- Lower half of the ball joint under each of a mower's four shell posts; 80,000 a year.
- Datum: the centre of a 12 mm stainless ball.
- Three bosses under the PC-ABS tub end at the datum's height. The middle one, 17 mm across, holds the upper half of the seat. The other two, 6 mm across and 15 mm either side of the ball, have holes for 2.9 mm screws. The screws come from below.
- Round the two rear posts a wall of the tub reaches lower than the bosses, and comes within 15 mm of the ball's centre, beside the line of the screws.
- The ball swivels by 6.4° in all directions, each time the mower bumps into something, and must not stick.
- A spring on the post presses the ball up into the tub's half of the seat.
- Load: about 150 N downward, while the shell is snapped onto its posts.
- It hangs over wet grass, so water and grit reach it and must get out again.

Acetal runs dry on stainless steel and takes up very little water, so the ball stays free in the base without grease. But the spring presses it into the tub's half, and PC-ABS slides less well. Whether the whole joint stays free without grease is still open: it must be tried with the tub and the spring, wet and gritty.

The base is an oval 44 × 26 mm and 9 mm high, with its top face on the ball's centre plane. It holds exactly half the ball, in a hemisphere with 0.12 mm of play, so the mould needs no undercut.

A solid block would shrink and pull the seat out of round. So the base is a shell, 2.2 mm thick at its top and sides, with a boss round the seat and two cross ribs to steady it. A 5 mm hole at the bottom of the seat lets water and grit fall out.

Each screw takes 75 N. Beside the boss, 7 mm from the screw, that bends the shell with 525 N mm, or about 6 MPa.

CAD program (CadQuery, mm):

```python
"""Post base."""

import math
import cadquery as cq

SMALL = 2.9  # thread-forming screws
CLEAR = {SMALL: 3.4}
BALL_D = (12, 11)
BASE, BASE_PITCH = (44, 26, 9), 30


def oval(length, width, inset=0.0):
    return (
        cq.Sketch()
        .rect(length - 2 * inset, width - 2 * inset)
        .vertices()
        .fillet(width / 2 - 1 - inset)
    )


def post(z0, z1, d, draft=0.75):
    """A round boss or core pin from z0 to z1, d across at z1 and wider at its root."""
    root = d / 2 + abs(z1 - z0) * math.tan(math.radians(draft))
    return cq.Workplane("XY", origin=(0, 0, z0)).circle(root).extrude(z1 - z0, taper=draft)


length, width, height = BASE

base = cq.Workplane("XY").placeSketch(oval(length, width)).extrude(-height, taper=1)
cavity = (
    cq.Workplane("XY", origin=(0, 0, -height - 1))
    .placeSketch(oval(length, width, 2.2))
    .extrude(height + 1 - 2.2, taper=1)
)

# ribs, 1.5 thick at their free edge
rib_height, rib_length = height - 2, width / 2 - 1 - 6
spread = 2 * rib_height * math.tan(math.radians(0.6))
rib_y = 6 + rib_length / 2
ribs = (
    cq.Workplane("XY", origin=(0, 0, -1))
    .pushPoints([(0, rib_y), (0, -rib_y)])
    .rect(1.5 + spread, rib_length + spread)
    .extrude(-rib_height, taper=0.6)
)

base = (
    base.cut(cavity)
    .union(post(-1, -height, BALL_D[0] + 4))
    .union(ribs)
    .cut(cq.Workplane("XY").sphere(BALL_D[0] / 2 + 0.12))
    .cut(post(-height - 1, 0, 5))
)

screw_holes = (
    cq.Workplane("XY", origin=(0, 0, 1))
    .pushPoints([(BASE_PITCH / 2, 0), (-BASE_PITCH / 2, 0)])
    .circle(CLEAR[SMALL] / 2)
    .extrude(-5)
)

result = base.cut(screw_holes)
```
